We test hoses for leaks by pressing a soft face onto a plastic luer hub, and this is that face. It wears, so a technician swaps it on site without glue or tools.

It sits in a steel head with a round seat, 11 mm in diameter and 5.5 deep, with a 3 mm air hole at its centre. Datum: the head's front face, measured forward. The hub is 7.8 mm outside with a 4.3 mm bore. At the end of the stroke its end stands 0.5 mm from the datum, and the hub reaches forward from there. It may arrive 0.15 mm off line. The hub's 13 mm flange begins 6 mm from the datum and its holder 8 mm; the seal must touch neither.

The cylinder has 90 N to give and must still reach its own stop. Test air is at 1 bar. Twenty fixtures a year, each testing 200,000 guns, dry and indoors.

The seal must give way before 90 N is used up, yet survive many closings. Polyurethane of 75 Shore A suits both. I estimate 35 to 75 N at full squeeze, still to be tested. For this volume it is turned from bar, chilled so that it cuts cleanly, and needs no mould.

The body is 16 mm in diameter and 5 thick, 1 mm short of the flange and 3 mm short of the holder. A socket 8.5 wide and 4 deep takes the hub with 0.35 mm of room all round, and a 0.5 mm lead-in catches it off line. The socket's floor is 1 mm above the datum, so the hub presses it in by 0.5.

Behind the floor is a neck 11.4 in diameter and 4.5 long. The hub bears over it, so 5.5 mm of rubber shares the squeeze instead of 1. The neck is 0.4 larger than its seat and holds by grip alone. It fills about 80% of the seat, which leaves the rubber room to bulge. A 3 mm bore passes the air.

The model, in CadQuery:

```python
"""Front seal."""

import cadquery as cq

LEAD_IN = 0.5
PASSAGE = 3
SEAL_D, SEAL_T = 16, 5
NECK_D, NECK_L = 11.4, 4.5  # a plain plug that grips and seals in the head's seat and fills 80% of it
SEAL_SOCKET, SEAL_SOCKET_DEEP = 8.5, 4  # takes the ISO 80369-7 luer hub

neck = (
    cq.Workplane("XY")
    .circle(NECK_D / 2)
    .extrude(-NECK_L)
    .faces("<Z")
    .edges()
    .chamfer(LEAD_IN)
)

seal = (
    cq.Workplane("XY")
    .circle(SEAL_D / 2)
    .extrude(SEAL_T)
    .union(neck)
    .faces(">Z")
    .workplane(origin=(0, 0, SEAL_T))
    .cboreHole(PASSAGE, SEAL_SOCKET, SEAL_SOCKET_DEEP)
    # the outer rim and the socket's lead-in
    .faces(">Z")
    .edges()
    .chamfer(LEAD_IN)
)

result = seal
```
